- The hollow motor shaft of a robot joint: 2000 rpm, 7.8 N m from the motor, 10 N m from the brake.
- Datum: the rear face of the front bearing; plus is rearward.
- Bearings 30 × 47 × 9 mm, at −9 to 0 and 63.5 to 72.5.
- Gear input (wave generator): bore 29 mm, at −29 to −9, with a 0.6 mm flat from −29 to −14. It pushes both ways along the shaft and must have no play. A 1.5 mm circlip sits in front.
- Magnet rotor: bore 33 mm, 9.5 to 59.5, bonded.
- Brake wheel and encoder ring: 29 mm seat, 77.2 to 84.7.
- An 18 mm cable tube, which turns slowly with the joint's output, runs through the middle. It needs a seal 18 × 24 × 3 mm at the front and a bearing 17 × 23 × 4 mm at the rear.
- 80 a year, running in grease at the front.

The cable tube sets the size: 18 mm needs a 21 mm bore, which leaves a 4 mm wall under the gear input. Torque is no problem there: 10,000 × 14.5 / 50,300 = 3 MPa. Pressed, ground seats matter more, so it is turned from quenched and tempered 42CrMo4.

Diameters step down from a 39 mm collar, so each part slides on from its own end. The collar stops the rotor. The 33 mm step beside it stops the front bearing.

The gear input's seat is 29.03 mm, a 0.03 mm press that carries torque and thrust without play. A flat and a circlip groove back it up. The bearing seats are 30.01 mm. These three seats are ground in one chucking, so they share one axis.

Both bearing seats run into an undercut at their shoulder, 2 mm wide and 0.2 mm deep. A grinding wheel can't make a sharp corner there, and a radius over 0.3 mm would keep the bearing off its shoulder. The undercut's own radius is 0.4 mm, but it starts 0.2 mm below the seat, so it ends only 0.2 mm above it and the bearing clears it.

The ends are counterbored for the tube's seal and its guide bearing. The shaft is 117.6 mm long.

CAD program (CadQuery, mm):

```python
"""Large rotor shaft. Hollow; from the front: circlip, wave generator, bearing, rotor, bearing, star wheel and encoder ring. The wave generator is pressed on until its hub
holds the bearing against the shoulder. That press carries torque and thrust without play, and flat and circlip back it.
z runs rearward; the brief's datum, the rear face of the front bearing, is at z = 86."""

import cadquery as cq

SLIP = 0.04
GLUE = 0.06
RACE = 0.01
CAM_GRIP = 0.03
SPRING_ROOM = 1
EDGE = 0.5

flange_t = 4
disc_t = 5
plate_t = 6
race_width = 20  # crossed roller bearing
cup_width = 51  # flexspline
cam_t = 15  # wave generator
stator_width = 50
head = 7  # end windings
bearing_bore, bearing_width = 30, 9  # motor bearing
shaft_bore = 21
rotor_seal_width = 4  # on the wave generator's hub
bore_seal_d, bore_seal_width = 24, 3  # in the rotor shaft
circlip_bore, circlip_width = 27.6, 1.5  # DIN 471; its bore is the groove's root
guide_d, guide_width = 23, 4  # ball bearing between the rotor shaft and the inner shaft

CAM_GAP = 1
BEARING_LIP = 1.5
STAR_T = 5
STAR_GAP = 1.7
MAGNET_T = 2.5
SHAFT_FLAT = 0.6
FLAT_RUN_OUT = 0.5
UNDERCUT = (2, 0.2, 0.4)  # where a ground bearing seat meets its shoulder: width, depth, radius

race_end = 1.5 - flange_t + race_width
web_z = race_end + disc_t - 1 + cup_width
cam_end = web_z - 0.5
bearing_z = cam_end + CAM_GAP + rotor_seal_width
bearing_end = bearing_z + bearing_width
stator_z = bearing_end + BEARING_LIP + 1 + head
plate_top = stator_z + stator_width + head + 3 + plate_t
rear_bearing_z = plate_top - 2 - SPRING_ROOM - bearing_width
star_z = plate_top + STAR_GAP
shaft_start = cam_end - cam_t
groove_z = shaft_start - circlip_width - 0.1
shaft_nose = groove_z - 2
shaft_end = star_z + STAR_T + MAGNET_T + 0.3
seal_end = shaft_nose + bore_seal_width
guide_z = shaft_end - guide_width
journal = bearing_bore - 1  # both ends of the rotor shaft

# radii of the turned steps
width, depth, r = UNDERCUT
slope = 4 * depth  # the undercut rises to the seat on a slope
nose_r = (journal - SLIP) / 2
cam_r = (journal + CAM_GRIP) / 2
seat_r = (bearing_bore + RACE) / 2
root_r = seat_r - depth
shoulder_r = (bearing_bore + 3) / 2
collar_r = (bearing_bore + 9) / 2
rotor_r = shoulder_r - GLUE / 2
end_r = journal / 2
seal_r = bore_seal_d / 2
bore_r = shaft_bore / 2
guide_r = (guide_d - RACE) / 2
c = 0.3

shaft = (
    cq.Workplane("XZ")
    # nose, circlip groove and the wave generator's seat
    .moveTo(seal_r + c, shaft_nose)
    .lineTo(nose_r - c, shaft_nose)
    .lineTo(nose_r, shaft_nose + c)
    .lineTo(nose_r, groove_z)
    .lineTo(circlip_bore / 2, groove_z)
    .lineTo(circlip_bore / 2, shaft_start)
    .lineTo(cam_r, shaft_start)
    .lineTo(cam_r, bearing_z)
    # front bearing
    .lineTo(seat_r, bearing_z + EDGE)
    .lineTo(seat_r, bearing_end - width)
    .lineTo(root_r, bearing_end - width + slope)
    .lineTo(root_r, bearing_end - r)
    .tangentArcPoint((root_r + r, bearing_end), relative=False)
    .lineTo(shoulder_r, bearing_end)
    # collar and rotor
    .lineTo(shoulder_r, stator_z - 2)
    .lineTo(collar_r - c, stator_z - 2)
    .lineTo(collar_r, stator_z - 2 + c)
    .lineTo(collar_r, stator_z - c)
    .lineTo(collar_r - c, stator_z)
    .lineTo(rotor_r, stator_z)
    .lineTo(rotor_r, rear_bearing_z - c)
    .lineTo(rotor_r - c, rear_bearing_z)
    # rear bearing
    .lineTo(root_r + r, rear_bearing_z)
    .tangentArcPoint((root_r, rear_bearing_z + r), relative=False)
    .lineTo(root_r, rear_bearing_z + width - slope)
    .lineTo(seat_r, rear_bearing_z + width)
    .lineTo(seat_r, star_z - 0.2)
    .lineTo(seat_r - 0.2, star_z)
    # star wheel and encoder ring
    .lineTo(end_r, star_z)
    .lineTo(end_r, shaft_end - c)
    .lineTo(end_r - c, shaft_end)
    # bore
    .lineTo(guide_r + c, shaft_end)
    .lineTo(guide_r, shaft_end - c)
    .lineTo(guide_r, guide_z)
    .lineTo(bore_r, guide_z)
    .lineTo(bore_r, seal_end)
    .lineTo(seal_r, seal_end)
    .lineTo(seal_r, shaft_nose + c)
    .close()
    .revolve(360, (0, 0, 0), (0, 1, 0))
)

# What the flat takes off the wave generator's seat.
flat_cut = (
    cq.Workplane("XY")
    .box(journal / 2 + SHAFT_FLAT, 2 * journal, cam_end + FLAT_RUN_OUT - shaft_nose, centered=(False, True, False))
    .translate((journal / 2 - SHAFT_FLAT, 0, shaft_nose))
)

result = shaft.cut(flat_cut)
```
